Under each lift motor of a spraying drone, a clamp and the motor's leads need shielding from spray and knocks. Design the cover. Heights are from the arm tube's axis, and the motor's axis is the centre.

- The motor above is 136 mm across and starts at +34 mm. The clamp's deck under it measures 112 x 70 mm.
- The clamp ends in a flat pad at -35 mm, with two M4 threads 18 mm apart along the arm.
- The 45 mm tube enters from one side only.
- Three leads of about 6.5 mm leave in a bundle, level with the tube's axis and 50° to one side of the tube. On half of the arms they leave on the other side.
- On two arms in four, a 0.4 kg spray head, 36 mm across at its top, hangs under the cover from the same two threads.
- Water must not collect inside.
- The cover goes on from below. 4,000 a year.

A bowl that slides up from below suits both the assembly and a simple mould. I make it of glass-filled nylon, 2.5 mm thick, because on the rear arms its floor is squeezed between the pad and a spray head.

It is 141 mm across at the rim, just wider than the motor, and passes the deck's corners by 2 mm. Three slots are open at the top, so the bowl can rise past tube and leads. The tube's slot leaves about 1 mm under and beside the tube, but above the tube it stands open up to the rim, 11.5 mm higher. The two lead slots, 24 mm wide at the foot, lie at 50° on either side of it, so one moulding fits arms of both hands. On each arm one of them stays empty, an opening 44 mm high. In the other, about 27 mm stay open above the leads. Some spray can drift in through all three slots, and it runs out by the drains.

The slots' edges lean by 3°. The mould's core and cavity meet there, and upright faces would scrape each time it shuts. Two 4.5 mm holes in the floor take the screws, and two more drain it.

The model, in FreeCAD:

```python
"""Pod cover. A slotted bowl with two drains."""

import math

import FreeCAD as App
import Part
from FreeCAD import Vector

CLEAR = {3: 3.4, 4: 4.5, 5: 5.5, 6: 6.6}  # ISO 273 clearance holes
WALL = 2.5
SHUT_OFF = 3
TUBE_D = 45
DECK_Z = 34
PAD_Z = -35
PAD_BOLT = 9
POD_R = 70.5


def outline(*corners):
    """A polygon; a third number rounds that corner."""
    points = [Vector(c[0], c[1], 0) for c in corners]
    ends = []
    arcs = []
    for i, corner in enumerate(corners):
        point = points[i]
        if len(corner) < 3:
            ends.append((point, point))
            arcs.append(None)
            continue
        radius = corner[2]
        back = (points[i - 1] - point).normalize()
        ahead = (points[(i + 1) % len(points)] - point).normalize()
        half = back.getAngle(ahead) / 2
        reach = radius / math.tan(half)
        start, end = point + back * reach, point + ahead * reach
        middle = point + (back + ahead).normalize() * (radius / math.sin(half) - radius)
        ends.append((start, end))
        arcs.append(Part.Arc(start, middle, end).toShape())
    edges = []
    for i, arc in enumerate(arcs):
        if arc:
            edges.append(arc)
        edges.append(Part.LineSegment(ends[i][1], ends[(i + 1) % len(ends)][0]).toShape())
    return Part.Face(Part.Wire(edges))


def mirrored(*corners):
    """The outline whose right half is given."""
    return outline(*corners, *[(-c[0], *c[1:]) for c in reversed(corners) if c[0]])


def turned(*corners):
    """Revolves (radius, height) corners about the Z axis."""
    face = outline(*corners)
    face.rotate(Vector(0, 0, 0), Vector(1, 0, 0), 90)
    return face.revolve(Vector(0, 0, 0), Vector(0, 0, 1), 360)


PAD_BOLTS = [(-PAD_BOLT, 0), (PAD_BOLT, 0)]


def pod_body(inset=0):
    return turned((0, PAD_Z - WALL + inset), (52 - 0.6 * inset, PAD_Z - WALL + inset, 18 - inset), (POD_R - 1.2 - inset, -10 + 0.3 * inset, 40 - inset),
                  (POD_R - inset, DECK_Z), (0, DECK_Z))


def notch(width, foot, top, radius):
    return mirrored((width / 2, foot, radius), (width / 2 + (top - foot) * math.tan(math.radians(SHUT_OFF)), top))


def slot(profile, start, end, angle=0):
    """Extrudes an upright profile along X from start to end, then turns it about the Z axis."""
    upright = App.Placement(Vector(start, 0, 0), App.Rotation(Vector(1, 1, 1), 120))
    solid = profile.transformed(upright.toMatrix()).extrude(Vector(end - start, 0, 0))
    return solid.rotated(Vector(0, 0, 0), Vector(0, 0, 1), angle)


def pod_slots():
    """For the tube and for the phase leads of either hand."""
    slots = [slot(notch(TUBE_D, -23.5, DECK_Z + 1, 23.4), -80, -30)]
    for angle in (130, 230):
        slots.append(slot(notch(24, -10, DECK_Z + 1, 11), 55, 80, angle))
    return slots


pod = pod_body().cut(pod_body(WALL))
for cutter in pod_slots():
    pod = pod.cut(cutter)
for x, y in PAD_BOLTS + [(0, -32), (0, 32)]:
    pod = pod.cut(Part.makeCylinder(CLEAR[4] / 2, WALL, Vector(x, y, PAD_Z - WALL)))

result = pod
Part.show(result)
```
